A hinged door closes the 673 x 533 mm mouth of a plasma chamber (oxygen, fluorine) against a flat flange, on a 7 mm FKM cord that must stay in the door and stand 1.5 mm proud; 40 a year. It may bend 1 mm under the atmosphere, and has from x -376 to 373 mm between latch keeper and hinge brackets, measured from its centre with x toward the hinges. Outside it takes hinge arms on M8 screws at x 250, 295 and 340, z ±200; a handle on M8 screws at x -335, z 94 and 226; a latch on an M8 shoulder screw (shoulder 10 x 16 mm) at x -335, z 0, over 12 mm of lever and shim and a wave washer 0.9 mm high; an 8 mm stop pin at x -290, z 16; a magnet bracket on the latch-side edge, on M4 screws at z -200 ±11, 14 mm from the seal face; and a central 127 mm window stack, 17 mm thick, under a ring with six M5 screws on a 146 mm circle.

Air presses on the door with 40 kN (703 x 563 mm x 0.101 N/mm²). A 32 mm plate of 6061-T6 bends about 0.3 mm, before the window's hole adds to it, and stands the plasma bare. At 733 x 593 mm it clears brackets and keeper, and leaves 15 mm outside the seal line all round.

The cord lies in a dovetail 5.5 mm deep, so it stands 1.5 mm proud and is squeezed by 21% when metal meets metal. The 6.2 mm mouth is narrower than the cord and keeps it in. A 13 mm hole in the groove lets the cutter in.

The window's seat is 128 mm wide and 17 mm deep, round a 100 mm opening; an O-ring groove in its floor seals the glass.

The latch screw's shoulder sinks 3.1 mm into the door (16 - 12 - 0.9), which sets the washer's height. All threads are blind, and at least 10 mm of metal remains behind those in the front face, so none can leak. An M10 thread in the top edge takes a lifting eye.

The model, in CadQuery:

```python
"""Chamber door. Its seal face lies in y = 0. No tapped hole reaches the vacuum."""

import math
import cadquery as cq

BOTH = (-1, 1)
PITCH = {3: 0.5, 4: 0.7, 5: 0.8, 6: 1, 8: 1.25, 10: 1.5, 12: 1.75, 16: 2}
DOOR_W, DOOR_H, DOOR_T, DOOR_R, DOOR_BEVEL = 733, 593, 32, 20, 2  # 40 kN of atmosphere bend it 0.4; the window's rim bears 26 MPa
SEAL_PATH = (703, 563, 25)
SEAL_ENTRY = 13
DOVETAIL = (6.2, 5.5, 60)
WINDOW_D, GLASS_D, GLASS_T, CUSHION_T, SHIELD_T, MESH_T = 100, 127, 12, 1.5, 3, 0.5
WINDOW_SEAT = GLASS_T + CUSHION_T + SHIELD_T + MESH_T
WINDOW_CIRCLE = 146
WINDOW_SEAL = (108, 3.5)
HINGE_X = 395
HINGE_Z = 200
ARM_SCREWS = (55, 100, 145)
LATCH_X = -335
LEVER_W = 24
LEVER_T = 10
LATCH_SHIM = 2
LATCH_STOP = 45
STOP_PIN = 8
STOP_PIN_HOLE = 7.98
PIVOT_D = 10
PIVOT_L = 16
WAVE_GAP = 0.9
PIVOT_SEAT = PIVOT_L - LATCH_SHIM - LEVER_T - WAVE_GAP
STOP_PIN_Z = (LEVER_W + STOP_PIN) / 2
STOP_PIN_SEAT = 12
HANDLE_Z = 160
HANDLE_SPAN = 132
DOOR_SWITCH_Z = -200
SWITCH_HOLES = 22
MAGNET_SCREW_Y = 14


def drill(body, d, plane, places, depth):
    """Holes at places on a workplane, along its normal."""
    return body.cut(plane.pushPoints(places).circle(d / 2).extrude(depth))


def tap(body, d, plane, places, depth):
    """Blind tapped holes; the core drill goes three pitches further."""
    body = drill(body, d, plane, places, depth)
    return drill(body, round(d - PITCH[d], 1), plane, places, depth + 3 * PITCH[d])


def groove_depth(ring):
    """A face seal is squeezed by 23%."""
    return round(0.77 * ring[1], 1)


def groove_of(ring):
    """Inside, outside and depth of a face seal's groove; the atmosphere presses the ring on the inner wall."""
    bore, cord = ring
    return bore, round(bore + 2 * round(1.35 * cord, 1), 1), groove_depth(ring)


def face_groove(body, ring, plane):
    inside, outside, depth = groove_of(ring)
    return body.cut(plane.circle(outside / 2).circle(inside / 2).extrude(depth))


def bolt_circle(d, count, start=90):
    return [(d / 2 * math.cos(a), d / 2 * math.sin(a)) for a in (math.radians(start + 360 * k / count) for k in range(count))]


def seal_path():
    """Runs from the lower end of the right side, all the way round."""
    x, z, r = SEAL_PATH[0] / 2, SEAL_PATH[1] / 2, SEAL_PATH[2]
    return (
        cq.Workplane("XZ")
        .moveTo(x, r - z)
        .lineTo(x, z - r)
        .tangentArcPoint((-r, r))
        .lineTo(r - x, z)
        .tangentArcPoint((-r, -r))
        .lineTo(-x, r - z)
        .tangentArcPoint((r, -r))
        .lineTo(x - r, -z)
        .tangentArcPoint((r, r))
        .close()
    )


mouth, deep, flank = DOVETAIL
root = mouth + 2 * deep / math.tan(math.radians(flank))

# workplanes that look into the door; the outer face has x and z as its axes
seal_face = cq.Workplane("ZX")
outer_face = cq.Workplane("XZ", origin=(0, DOOR_T, 0))
window_seat = cq.Workplane("XZ", origin=(0, DOOR_T - WINDOW_SEAT, 0))
latch_side = cq.Workplane("YZ", origin=(-DOOR_W / 2, 0, 0))
top_side = cq.Workplane("YX", origin=(0, 0, DOOR_H / 2))

door = (
    cq.Workplane("XZ")
    .rect(DOOR_W, DOOR_H)
    .extrude(-DOOR_T)
    .edges("|Y")
    .fillet(DOOR_R)
    .faces(">Y")
    .edges()
    .chamfer(DOOR_BEVEL)
)
dovetail = (
    cq.Workplane("XY", origin=(SEAL_PATH[0] / 2, 0, SEAL_PATH[2] - SEAL_PATH[1] / 2))
    .polyline([(-mouth / 2, 0), (mouth / 2, 0), (root / 2, deep), (-root / 2, deep)])
    .close()
    .sweep(seal_path())
)
door = door.cut(dovetail)
door = drill(door, SEAL_ENTRY, seal_face, [(-SEAL_PATH[1] / 2, 0)], deep)  # the dovetail cutter's way in, and the groove's vent
door = drill(door, WINDOW_D, outer_face, [(0, 0)], DOOR_T)
door = drill(door, GLASS_D + 1, outer_face, [(0, 0)], WINDOW_SEAT)
door = face_groove(door, WINDOW_SEAL, window_seat)
door = tap(door, 5, outer_face, bolt_circle(WINDOW_CIRCLE, 6), 14)
door = tap(door, 8, outer_face, [(HINGE_X - x, side * HINGE_Z) for side in BOTH for x in ARM_SCREWS], 16)
door = tap(door, 8, outer_face, [(LATCH_X, z) for z in (HANDLE_Z - HANDLE_SPAN / 2, HANDLE_Z + HANDLE_SPAN / 2)], 16)
door = tap(door, 8, outer_face, [(LATCH_X, 0)], 18)
door = drill(door, PIVOT_D, outer_face, [(LATCH_X, 0)], PIVOT_SEAT)  # pilots the pivot's shoulder, and sets the wave washer's height
door = drill(door, STOP_PIN_HOLE, outer_face, [(LATCH_X + LATCH_STOP, STOP_PIN_Z)], STOP_PIN_SEAT)  # reamed for the stop pin
door = tap(door, 4, latch_side, [(MAGNET_SCREW_Y, DOOR_SWITCH_Z + side * SWITCH_HOLES / 2) for side in BOTH], 10)
door = tap(door, 10, top_side, [(18, 0)], 18)  # lifting eye

result = door
```
